Behind a servo motor's resolver the casting ends in an open rim, which this part closes against dust and water jets; 6,000 are needed a year. From the shaft axis and the rim's face, the rim is 70 mm wide at the axis, 58 mm wide at its top edge 37 mm up, and reaches 34 mm down; it has M3 threads at (±24.2, 25.6) and (±18.6, −26.6), a 1 mm rubber gasket to be squeezed to 0.8 mm, and an opening whose walls lie at y = 32 for x = 8 to 21 either side, at y = −31.4 in the middle and at x = ±31.6 where y = −13. The turning shaft end stands 2.5 mm out of the rim with leads beside it, there is 20 mm of room behind, and any metal that can be touched must be earthed through the joint.

The rim's outline is irregular and the gasket needs a stiff, flat edge, so the cover is die cast in A380 and follows the rim all round. Its wall is 2.5 mm and its hollow 2.7 mm deep. With the gasket at 0.8 mm, the inside lies 3.5 mm behind the rim, 1 mm clear of the shaft end.

Five tabs reach 1.8 mm into the opening and locate the cover with 0.3 to 0.6 mm of play, so the screws need not find their holes by feel. Each tab's foot runs into the cover's rim up to the sealing face, so the die needs no thin blade between them.

The gasket insulates, so earthing goes through the four screws. Their 90° countersinks are cut after painting, and the heads bear on bare metal. The outer walls lean by 2° for the die.

The part in CadQuery (millimetres):

```python
"""Cover, drawn in its place on the motor: z runs back along the shaft axis from the face of the mounting flange, y is up.

The rim's face lies at z = SHIELD_END, and the cover's sealing face at z = COVER_Z, behind the squeezed gasket.
"""

import cadquery as cq
from math import copysign, radians, sqrt, tan

SHIELD_END = 148
LENGTH = 154
EAR_Y = 31
FLUTE, FLUTE_R = 23.6, 3
LEDGE_X, FLANK_X, FLANK_Y = 30.4, 32.1, 21.7
FLANK_APEX, FLANK_R = 35.5, 35
BELLY_APEX, BELLY_R = 35, 50  # underside
CHEEK_X = 34.5
PAD_X = 29.2
PAD_Y = 37
CEILING_Y = 32
COVER_SCREWS = [(sx * x, y) for x, y in ((24.2, 25.6), (18.6, -26.6)) for sx in (1, -1)]
M3_CLEAR = 3.4
GASKET_GAP = 0.8
COVER_Z = SHIELD_END + GASKET_GAP
COVER_R, COVER_DRAFT, COVER_EDGE = 4, 2, 0.6
COVER_WALL = 2.5
SINK_D = 6.9
TAB_L, TAB_T, TAB_H = 8, 1.8, 2.6  # locating tabs
TAB_FOOT = 1.5  # each tab's foot runs this far outward, into the rim


def both_sides(half):
    return [*half, *((-x, y, r) for x, y, r in reversed(half) if x)]


UPPER_FLANK = [(LEDGE_X, FLUTE, 0), (FLANK_X, FLANK_Y, 0), (FLANK_APEX, 0, FLANK_R)]
UNDERSIDE = [(FLUTE, -FLUTE, FLUTE_R), (FLUTE, -EAR_Y, 0), (0, -BELLY_APEX, BELLY_R)]
FLANK_RUN = FLANK_Y / (FLANK_APEX - FLANK_X)
CHEEK_Y = FLANK_RUN * (FLANK_APEX - CHEEK_X)
CHEEK = [(CHEEK_X, -FLANK_Y, 0), (CHEEK_X - FLANK_X + LEDGE_X, -FLUTE, 0)]
REAR = both_sides([(PAD_X, PAD_Y, COVER_R), (PAD_X, FLUTE, 0.6), *UPPER_FLANK, (CHEEK_X, -CHEEK_Y, 5), *CHEEK, *UNDERSIDE])
REAR = [(x, y, r or 1) if y < FLUTE else (x, y, r) for x, y, r in REAR]
GASKET_WINDOW = both_sides([(19.3, CEILING_Y, 2), (19.3, 20.3, 4), (28.9, 20.3, 2), (32.2, 0, 30), (31.3, -6, 5), (31.3, -20.4, 2), (13.7, -20.4, 5),
                            (13.7, -29.4, 1.5), (0, -31.8, 45)])
TABS = [(13.5, 30.5, 0), (-13.5, 30.5, 0), (0, -30, 0), (30.2, -13, 90), (-30.2, -13, 90)]  # x, y, turn


def outline(corners, z, inset=0):
    """A wire at height z round a clockwise polygon whose corners (x, y, radius) may be rounded, set in by inset."""
    points = [cq.Vector(x, y, 0) for x, y, _ in corners]
    wire = cq.Workplane("XY", origin=(0, 0, z))
    for i, (_, _, radius) in enumerate(corners):
        before = (points[i] - points[i - 1]).normalized()
        after = (points[(i + 1) % len(points)] - points[i]).normalized()
        turn = before.cross(after).z
        k = 1 + before.dot(after)
        along = before + after
        corner = points[i] + cq.Vector(along.y, -along.x, 0) * (inset / k)
        if radius:
            # outer corners tighten as the outline shrinks, inner ones widen
            radius += inset if turn > 0 else -inset
        reach = radius * abs(turn) / k
        start, end = corner - before * reach, corner + after * reach
        wire = wire.lineTo(start.x, start.y) if i else wire.moveTo(start.x, start.y)
        if radius:
            middle = corner + (after - before).normalized() * (radius * (1 / sqrt(k / 2) - 1))
            wire = wire.threePointArc((middle.x, middle.y), (end.x, end.y))
    return wire.close().val()


def drafted(corners, start, end, angle):
    """A prism from z = start to z = end whose walls lean in by that angle."""
    inset = abs(end - start) * tan(radians(angle))
    return cq.Workplane(obj=cq.Solid.makeLoft([outline(corners, start), outline(corners, end, inset)], True))


def cover_casting():
    height = LENGTH - COVER_Z
    cover = drafted(REAR, COVER_Z, LENGTH, COVER_DRAFT).faces(">Z").edges().chamfer(COVER_EDGE)
    # hollow and tabs
    hollow = drafted(GASKET_WINDOW, COVER_Z, LENGTH - COVER_WALL, 5).faces(">Z").edges().fillet(0.8)
    cover = cover.cut(hollow)
    # the tabs, then their feet, which end level with the sealing face and join them fully to the rim
    for foot, proud in ((0, TAB_H), (TAB_FOOT, 0)):
        for x, y, turn in TABS:
            if turn:
                x += copysign(foot / 2, x)
            else:
                y += copysign(foot / 2, y)
            profile = cq.Sketch().rect(TAB_L, TAB_T + 0.6 + foot, turn).vertices().fillet(0.8)
            plane = cq.Plane(origin=(x, y, LENGTH - COVER_WALL + 1), xDir=(-1, 0, 0), normal=(0, 0, -1))
            tab = cq.Workplane(plane).placeSketch(profile).extrude(height - COVER_WALL + 1 + proud, taper=3)
            cover = cover.union(tab)
    return cover


# cut after painting, so that the screws' heads bear on bare metal and earth the cover
result = (
    cover_casting()
    .faces(">Z")
    .workplane(origin=(0, 0, LENGTH))
    .pushPoints(COVER_SCREWS)
    .cskHole(M3_CLEAR, SINK_D, 90)
)
```
